Two round cups on a drone's camera gimbal hold screws and leads that must be reached for service. Each needs a cover. Measure from the cup's rim.

- Cup: 50 mm outside, 42 mm bore, 9.5 mm deep.
- Groove in the bore: 43.5 mm across from 6.5 to 7.7 mm deep, with its upper flank sloping in to the bore at 5.75 mm and its lower one at 8.7 mm.
- A notch in the rim, 8 mm wide and 1.2 mm deep, takes a screwdriver blade.
- In one cup a steel head, 37 mm across, comes up to 2 mm below the rim. The same cover should fit both.
- In the other cup the leads come in through the wall, a quarter turn from the notch. Their opening is 4.6 mm wide and reaches from 2.7 to 7.3 mm deep.
- Load: wind and vibration; the cover weighs a few grams. It should add little to the width of the gimbal, which swings close to the ground.
- 120 a year.

With a groove in the bore and a notch in the rim, the cover can clip in and be prised out, with no screws to lose outdoors. I print it in PA12, which stands repeated bending.

A disc 50 mm across and 2 mm thick closes the cup, bevelled at the edge. Under it stand four fingers, 6 mm wide and 1.1 mm thick, on a 41.6 mm circle. Their inner faces lie at 39.4 mm, so they pass the 37 mm steel head with 1.2 mm to spare, and one shape fits both cups. Nothing keys the cover, so put it in with the notch midway between two fingers: the leads' opening then lies midway between two fingers as well. A finger pressed in at the opening would pinch the leads.

Each finger has a barb that measures 43 mm across, so it bends 0.5 mm on its way down the bore. Over 6.5 mm of length the strain is 1.5 × 1.1 × 0.5 / 6.5² = 2%, which PA12 bears. The barb's upper flank slopes at 45°, so a blade in the notch can draw it out again. A longer slope below leads it in.

The part in build123d (millimetres):

```python
"""Fork cover."""

from build123d import *

FORK_CAP = 50
FORK_ROOM = 42
BARB = 0.5
BARB_Z = -6.5
FINGER = (6, 1.1)


def half_section(points):
    """The section of a round piece, from (diameter, z) corners."""
    return Face(Wire.make_polygon([(d / 2, 0, z) for d, z in points]))


d, tip = FORK_ROOM - 0.4, BARB_Z - 2.2
with BuildPart() as piece:
    revolve(half_section([(d, 0), (d, BARB_Z + BARB + 0.2), (FORK_ROOM + 2 * BARB, BARB_Z), (FORK_ROOM + 2 * BARB, BARB_Z - 0.4), (d - 0.4, tip), (d - 2 * FINGER[1], tip), (d - 2 * FINGER[1], 0)]), Axis.Z)
    with BuildSketch():
        with PolarLocations(0, 2, 45, 180):
            Rectangle(FORK_CAP, FINGER[0])
    extrude(amount=tip, mode=Mode.INTERSECT)
    revolve(half_section([(0, 2), (FORK_CAP - 6, 2), (FORK_CAP, 0.9), (FORK_CAP, 0), (0, 0)]), Axis.Z)

result = piece.part
```
